Behind the fog control knob of a disinfection robot, a dark plate is to set the control off from the white housing. It goes into a flat recess of 135 × 94 mm, 1 mm deep, with 5.5 mm corners; round it runs a border 2 mm wide that lies 0.4 mm below the housing's face. In the middle a potentiometer is held by a nut 10 mm across flats that stands 2 mm above the recess's floor, and a hole for its locating lug ends 9.5 mm from the centre. The knob is 40 mm across, and its rim turns 2.5 mm above that floor. Staff wipe the plate daily, and 1,000 are needed a year.

Flat, dark and easily wiped: a piece of dark grey cast acrylic, 1.5 mm thick, does that without paint. Laser cutting needs no tool and leaves a clean edge. It also leaves stress in that edge, and wipes with alcohol would craze it, so the cut plates are annealed at 80 °C for two hours and cooled slowly before they are glued in.

The outline is 134 × 93 with 5 mm corners, so there is 0.5 mm of play all round for the adhesive and the housing's scatter. It stands 0.5 mm out of the housing's face and 0.9 mm above the border, and the knob's rim still clears it by 1 mm.

The hole is 22 mm. That clears the nut's corners by about 5 mm, enough for a socket spanner, so the potentiometer can be tightened or changed with the panel in place. It also clears the lug's hole. The knob covers the edge of the hole by 9 mm all round, so nobody sees it.

CAD program (CadQuery, mm):

```python
"""Knob panel."""

import cadquery as cq

PANEL_W = 134
PANEL_H = 93
PANEL_T = 1.5

result = (
    cq.Workplane("XY")
    .box(PANEL_W, PANEL_H, PANEL_T, centered=(True, True, False))
    .edges("|Z")
    .fillet(5)
    .faces(">Z")
    .workplane()
    .hole(22)
)
```
